- Holds a feather tuft above a cat toy's slot and joins it to the moving arm below. It gets chewed, so owners replace it with a screwdriver.
- Datum: the arm's top face, on the socket's axis.
- Arm: a socket 5.66 mm across and 7 mm deep, flared to 7.1 mm at its mouth, with a keyway 1.56 mm wide and 4.3 mm long that reaches 3.8 mm from the axis. A 2.6 × 8 mm screw comes up through a 1.8 mm floor.
- Slot: 7 mm wide, centred on the axis; its edges lie between 6.9 and about 14 mm up.
- Tuft: bound end 2.8 mm across and 9.5 mm long, glued in. It lies level, 19.9 mm up, pointing the keyway's way.
- Forces: 1.1 N sideways at the tuft when a paw traps it; 6.4 N upward.
- One side action in the mould at most. 30,000 a year, before spares.

Nylon is tough enough for teeth and for a stem that is knocked sideways. The stem is 3.4 mm thick, which leaves 1.8 mm free on each side in the slot. Trapped with 1.1 N, it is stressed at the top of its flared foot to 1.1 × 17.5 / (π × 3.4³ / 32) = 5 MPa. The upward pull asks more of it: 6.4 N at the barrel's mouth, 9 mm off the stem's axis, gives 6.4 × 9 / (π × 3.4³ / 32) + 6.4 / (π × 3.4² / 4) = 16 MPa. Moist nylon yields at about 40 MPa, so the stem holds.

A 5.6 mm ball and a 9 mm barrel hold the tuft. The socket is 3.0 mm across at its closed end and opens to 3.2 mm, which leaves a thin glue line and lets the mould's pin out.

The 5.5 mm shank stands on the socket's floor, and its key fixes the tuft's direction. The screw takes about 6 mm of thread in the shank's end, so a pull loads the screw and not a friction fit. A 6 mm collar stands above the socket, 0.3 mm clear of the arm; it does not cover the flared mouth or the keyway. The mould parts along the stem; its one slide forms the screw's pilot.

The part in FreeCAD (millimetres):

```python
"""Ferrule. z counts from the floor under the toy, so the arm's top face, the brief's datum, lies at z = 28.5; the tuft points along +x."""

from math import radians, tan
import FreeCAD as App
import Part
from FreeCAD import Vector

DRAFT = 1
FINE_DRAFT = 0.6
PLAY = 0.3  # between the collar and the arm
LEAD_IN = 0.4
PILOT_D = 2.1
PILOT_DEPTH = 7.5
TOP_Z = 50  # over the floor
RAIL_Z = 28.5
ARM_TOP = RAIL_Z
STEM_D, STEM_COLLAR_D, STEM_COLLAR_T = 3.4, 6, 0.8
SHANK_D = 5.5
SHANK_Z = ARM_TOP - 7
SHANK_KEY = (1.4, 0.9, 4)
QUILL_Z, FERRULE_D, FERRULE_L = TOP_Z - 1.6, 5.6, 9
QUILL_D, QUILL_L, GLUE_LINE = 2.8, 9.5, 0.1  # the bound end of the tuft
CENTRE = [(0, 0)]


def lean(height, draft=DRAFT):
    """How far a drafted face leans over its height."""
    return abs(height) * tan(radians(draft))


def cones(places, d, tip_z, root_z, draft=DRAFT):
    """Bosses or cored holes: d across at the tip, and wider toward the root."""
    height = abs(tip_z - root_z)
    radii = (d / 2, d / 2 + lean(height, draft))
    if tip_z > root_z:
        radii = radii[::-1]
    return [Part.makeCone(*radii, height, Vector(x, y, min(tip_z, root_z))) for x, y in places]


def pilots(places, mouth_z, end_z, d=PILOT_D):
    """Drafted holes for tapping screws, with a lead-in; d holds half way down."""
    holes = cones(places, d - lean(end_z - mouth_z, FINE_DRAFT), end_z, mouth_z, FINE_DRAFT)
    return holes + lead_ins(places, d, mouth_z, 1 if end_z > mouth_z else -1)


def lead_ins(places, d, mouth_z, way, size=LEAD_IN):
    """Chamfers at the mouths of holes that run up (way 1) or down (-1)."""
    return cones(places, d - size, mouth_z + way * 1.5 * size, mouth_z, 45)


def polygon(*points):
    """A face through the points (x, z), whichever way round they run."""
    corners = [Vector(x, 0, z) for x, z in points]
    return Part.Face(Part.makePolygon(corners + corners[:1]))


def turned(*points):
    """A solid of revolution whose section runs through the points (radius, z)."""
    return polygon(*points).revolve(Vector(0, 0, 0), Vector(0, 0, 1), 360)


r, stem_r, shank_r, collar_r, collar_z = FERRULE_D / 2, STEM_D / 2, SHANK_D / 2, STEM_COLLAR_D / 2, ARM_TOP + PLAY
collar_top, (key_w, key_h, key_l) = collar_z + STEM_COLLAR_T, SHANK_KEY

# A ball and a barrel hold the tuft, on a stem that rises through the slot
ball = Part.makeSphere(r, Vector(0, 0, QUILL_Z))
barrel = Part.makeCone(r - 0.2, r - 0.2 - lean(FERRULE_L), FERRULE_L, Vector(0, 0, QUILL_Z), Vector(1, 0, 0))
stem = turned((0, SHANK_Z), (shank_r - LEAD_IN, SHANK_Z), (shank_r, SHANK_Z + LEAD_IN), (shank_r, collar_z), (collar_r, collar_z), (collar_r, collar_top),
              (stem_r, collar_top + collar_r - stem_r), (stem_r, QUILL_Z), (0, QUILL_Z))

# The shank is keyed, and a screw holds it in the arm against a cat's pull
key = polygon((0, ARM_TOP), (0, ARM_TOP - key_l), (shank_r, ARM_TOP - key_l), (shank_r + key_h, ARM_TOP - key_l + key_h), (shank_r + key_h, ARM_TOP))
key = key.translated(Vector(0, -key_w / 2, 0)).extrude(Vector(0, key_w, 0))
ferrule = ball.multiFuse([barrel, stem, key]).removeSplitter()
for hole in pilots(CENTRE, SHANK_Z, SHANK_Z + PILOT_DEPTH):
    ferrule = ferrule.cut(hole)

# Socket for the tuft
bore = QUILL_D / 2 + GLUE_LINE
mouth, inward = Vector(FERRULE_L, 0, QUILL_Z), Vector(-1, 0, 0)
ferrule = ferrule.cut(Part.makeCone(bore + lean(QUILL_L, FINE_DRAFT), bore, QUILL_L, mouth, inward))
ferrule = ferrule.cut(Part.makeCone(bore + LEAD_IN, bore, LEAD_IN, mouth, inward))

result = ferrule.removeSplitter()
Part.show(result)
```
